The structural core of a lid handle is ribbed and full of slots. It needs a smooth skin that users see, press on and wipe with alcohol.

Datum is the handle's pivot axis, with the handle flush; y rearward, z up. The core's bar reaches forward to y -179 and up to z 38.8. Its two side cheeks are round, 35 mm in radius, and the core is 137.6 mm wide at z -20, narrowing upward by 1° a side. The bar is hollow, open above and in front: a 2.5 mm floor from z 22 up, which rises to z 33.5 over a finger recess in the middle, and one full-height wall along its back, with 31 mm open ahead of that wall. Between the cheeks the lid rises in a hump, 111 mm wide at z 41.5 and widening downward by 1° a side; the handle swings 45° past it.

A pivot head, 12.8 mm across, ends 71 mm from the middle plane on each side and must stay reachable with a key. An identical handle works alongside, 145 mm from middle to middle. The lid's top is at z 41.5, and the skin should end level with it. A palm may push down with 100 N. We make 6,000 a year.

Since the core carries the latch's load, the skin only has to look right and pass a palm's push down to the core. I mould it in PC-ABS V0 with a 2.5 mm wall. It is open below and drops over the core from above, with 0.2 mm all round for adhesive.

Over the bar the skin is a bridge, 31 mm from the core's back wall to the skin's own front wall. If a palm puts 100 N on the middle of a strip 80 mm long, the bending moment is 100 × 31 / 4 = 775 N·mm. The strip's section modulus is 80 × 2.5² / 6 = 83 mm³, so the stress is about 9 MPa, and PC-ABS yields near 50 MPa. Half the push goes down the front wall and through the adhesive on the floor's 2.5 mm edge: 50 / (80 × 2.5) = 0.25 MPa. That is little, but this edge needs an unbroken bead.

Wall and adhesive together bring the skin's top to z 41.5, level with the lid, and its width to about 143 mm at z -20, which leaves room beside the next handle. The 1° draft follows the core's, so the glue gap stays even.

The middle is cut out for the hump with 1 mm to spare on each side. From the side the skin has the core's outline: a bar that sweeps down into the round cheeks.

A 13.3 mm hole on each side, formed by a slide, gives the key access. The pivot's head ends almost flush in it, so there is little to catch dirt. The outer top edges are rounded by 4 mm for the palm. The palm also meets the edge round the cut-out, at the back of the bar, where a square edge would dig in: I round it by 1 mm. The skin's underside keeps its full width on the core's back wall.

The part in OpenSCAD (millimetres):

```openscad
// Handle shell. The handle's pivot axis, the brief's datum, lies at y 53, z 141 here.

$fn = 96;

WALL = 2.5;
DRAFT = 1;
SLOPE = tan(DRAFT);
WIDTH = 300;
HEIGHT = 182.5;
REAR = 220;
LID_W = 143;
LID_Z = 121;
EDGE_R = 4;
RIM_R = 1;  // round the cut-out, where the palm meets it
HUMP_W = 111;
POCKET_BACK = 112;
HANDLE_FRONT = -129;
HANDLE_Z = 163;
HANDLE_R = 18;
GRIP_BACK = -92;
PIVOT_Y = 53;
PIVOT_Z = 141;
CHEEK_R = 35;
CHEEK_SLANT = 48;
HEEL_Y = 84;
SWEEP_R = 45;
PIVOT_HOLE = 13.3;

// A drafted upright post of radius r at its foot, its top edge rounded by edge_r.
module rounded_post(r, high, edge_r) {
    x = r - (high - edge_r) * SLOPE - edge_r / cos(DRAFT);
    rotate_extrude()
        polygon(concat(
            [[0, 0], [r, 0]],
            [for (i = [0:24])
                let (a = DRAFT + (90 - DRAFT) * i / 24)
                [x + edge_r * cos(a), high - edge_r + edge_r * sin(a)]],
            [[0, high]]
        ));
}

// A rounded block from y0 to y1 and z0 to z1, narrowing on its way up.
module pad(width, y0, y1, z0, z1, r) {
    high = z1 - z0;
    hull()
        for (x = [r - width / 2, width / 2 - r], y = [y0 + r, y1 - r])
            translate([x, y, z0])
                cylinder(h = high, r1 = r, r2 = r - high * SLOPE);
}

// A side view (y, z), extruded to both sides.
module across(half = WIDTH) {
    rotate([90, 0, 90])
        linear_extrude(height = 2 * half, center = true)
            children();
}

// The (y, z) of a point r from the handle's pivot, at an angle from straight down toward the rear.
function round_pivot(angle, r) =
    [PIVOT_Y + r * sin(angle), PIVOT_Z - r * cos(angle)];

// The drafted outside that lid and handle share.
module lid_block(front, back, front_r, inset) {
    half = LID_W / 2 - inset + 20 * SLOPE;
    low = LID_Z - 20;
    high = HEIGHT - inset - low;
    y0 = front + inset - 20 * SLOPE;
    y1 = back - inset + 20 * SLOPE;
    r0 = front_r - inset;
    r1 = 7 - inset;
    hull()
        for (side = [-1, 1]) {
            translate([side * (half - r0), y0 + r0, low])
                rounded_post(r0, high, EDGE_R - inset);
            translate([side * (half - r1), y1 - r1, low])
                rounded_post(r1, high, EDGE_R - inset);
        }
}

// Where the slanted front edge of the handle's cheek passes the height z.
function slant_y(z) =
    PIVOT_Y - (CHEEK_R + (z - PIVOT_Z) * cos(CHEEK_SLANT)) / sin(CHEEK_SLANT);

function hump_half(z) = HUMP_W / 2 + (HEIGHT - z) * SLOPE;

module handle_block(inset = 0) {
    lid_block(HANDLE_FRONT, POCKET_BACK, HANDLE_R, inset);
}

// The handle seen from the side: the bar sweeps down into a round cheek.
module handle_side(front = HANDLE_FRONT - 5) {
    low = HANDLE_Z;
    high = HEIGHT + 2;
    sweep_y = slant_y(low) - SWEEP_R * tan(CHEEK_SLANT / 2);
    polygon(concat(
        [for (a = [-CHEEK_SLANT:1:95]) round_pivot(a, CHEEK_R)],
        [[HEEL_Y, high], [front, high], [front, low]],
        [for (a = [90:-1:90 - CHEEK_SLANT])
            [sweep_y + SWEEP_R * cos(a), low - SWEEP_R + SWEEP_R * sin(a)]]
    ));
}

module handle_opening() {
    low = PIVOT_Z - CHEEK_R - 3;
    half = hump_half(low) + 1;
    front = GRIP_BACK - 1.4;
    r = 12;
    top_r = r - (HEIGHT - low) * SLOPE;
    step = 9;
    pad(2 * half, front, REAR, low, HEIGHT + 1, r);
    // The opening flares at the top, which rounds the skin's edge.
    for (a = [0:step:90 - step])
        hull()
            for (x = [r - half, half - r], y = [front + r, REAR - r])
                translate([x, y, HEIGHT - RIM_R])
                    rotate_extrude()
                        polygon([
                            [0, RIM_R * sin(a)],
                            [top_r + RIM_R * (1 - cos(a)), RIM_R * sin(a)],
                            [top_r + RIM_R * (1 - cos(a + step)), RIM_R * sin(a + step)],
                            [top_r + RIM_R * (1 - cos(a + step)), RIM_R + 1],
                            [0, RIM_R + 1]
                        ]);
}

difference() {
    intersection() {
        handle_block();
        across() handle_side();
    }
    handle_block(WALL);
    handle_opening();
    across(WIDTH / 2)
        translate([PIVOT_Y, PIVOT_Z])
            circle(d = PIVOT_HOLE);
}
```
